The turning column of a heavy robot is stopped at the end of its range by a pin that hangs from it and pushes a block on a loose ring against a buffer. Heights are measured down from the face of the pin's boss.

- Pin axis: 276 mm from the column's axis.
- Boss: cast iron, 104 mm across, with a blind bore 66 mm deep, bored to suit the pin.
- Block: 60 mm wide, from 11 to 56 mm down. The ring's upper face is at 56 mm and must not be touched.
- A fixed rim of 245 mm radius, its top at 51 mm, lies inside the pin's path.
- Crash load: 150 kN at the buffer, at 346 mm radius (an estimate), which makes 188 kN sideways on the pin. It must not yield.
- Nothing may work loose downward. 2,000 a year.

Bending decides this pin. It reaches 54 mm below the boss, so it meets the block over nearly all its height and stays 2 mm off the ring. The middle of that contact is 32 mm from the boss. With 188 kN the moment is 6.0 kN m, and a 56 mm section sees about 350 MPa.

Plain structural steel would yield at that. Quenched and tempered 42CrMo4 has about 650 MPa at this thickness. At 50 mm diameter the stress would already be 490 MPa, and much above 56 mm the pin would touch the fixed rim, which is now 3 mm away.

The rest is a plain cylinder, 120 mm long, turned from bar and blackened. It is 0.06 mm over its 56 mm bore, so the press fit alone holds it up. Both ends have a 1 mm chamfer, so it can go in either way.

A 6 mm hole right through along its axis is the pin's vent. The bore is blind, and a solid pin this tight would shut the air in above it. Squeezed from 66 mm to 2 mm, that air would push down with about 8 kN; the fit, at a friction of 0.1, grips with some 80 kN, so the air alone wouldn't bring the pin down to the ring. But in the last 0.2 mm it would push as hard as the fit grips: the pin might not seat, and what air stayed in would go on pushing at a pin that must not work loose. The hole takes less than 0.1% off the pin's strength in bending.

The model, in OpenSCAD:

```openscad
// Stop pin. z points down from its upper end, at the bottom of the blind bore; the boss's face is at z = 66.

$fn = 96;

TIGHT = 0.06;
LEAD_IN = 1;
STOP_PIN = [56, 120];
VENT = 6;  // right through, to let the air out of the blind bore

// The profile of a plain sleeve with its lead-in chamfers.
module cup(outside, inside, length, edge = LEAD_IN) {
    polygon([
        [inside / 2, 0],
        [outside / 2 - edge, 0],
        [outside / 2, edge],
        [outside / 2, length - edge],
        [outside / 2 - edge, length],
        [inside / 2, length]
    ]);
}

rotate_extrude()
    cup(STOP_PIN[0] + TIGHT, VENT, STOP_PIN[1]);
```
